The lid of a pressurised glue tank is held by three swing bolts, each hinged on an 8 mm pin between two of these lugs. The pin's axis lies 76 mm from the tank's centre, and the round stainless wall it hangs from is 127 mm across. The lugs of a pair stand 9.4 mm apart, inner face to inner face, for a bolt eye 9 mm thick. At 8 bar each bolt pulls upward with 3.8 kN, half of it on each lug. Tanks are wiped down with solvent and handled daily. Two tanks make a set, which comes to 3,600 lugs a year.

Each lug is a short bracket that carries 1.9 kN on a lever of 12.7 mm, from pin to wall. I cut it from 4 mm sheet in 304, like the wall, so that it can be welded on and polished with the tank.

The foot decides the size. At 23 mm high it has a section modulus of 353 mm3, so the bolt's pull bends it with about 68 MPa, well below the 200 MPa or so at which 304 yields. The foot's edge is set back to meet the round wall where the lug stands, 4.7 mm off the bolt's centreline.

The pull tends to tear the hole open upward. There are 5.9 mm of metal above it, which sees about 40 MPa in shear. The hole is 8.3 mm, so the pin goes in after welding without reaming. Below the pin the outer corner carries little, so it is cut away at a slant, and the outer corners are rounded to 2 mm for the hands that work the bolts.

The part in CadQuery (millimetres):

```python
"""Tank lug. Its origin is the swing bolt's pin."""

import math
import cadquery as cq

TANK_D = 127
BOLT_R = 76
LUG_T = 4
LUG_GAP = 9.4

LUG_FOOT = math.sqrt((TANK_D / 2) ** 2 - (LUG_GAP / 2) ** 2) - BOLT_R
LUG_OUTLINE = [(LUG_FOOT, -13), (3, -13), (12, 3), (12, 10), (LUG_FOOT, 10)]

lug = (
    cq.Workplane("XY")
    .polyline(LUG_OUTLINE)
    .close()
    .extrude(LUG_T)
    .edges("|Z")
    .filter(lambda e: e.Center().x > 0)
    .fillet(2)
    .faces(">Z")
    .workplane(origin=(0, 0, 0))
    .hole(8.3)
)

result = lug
```
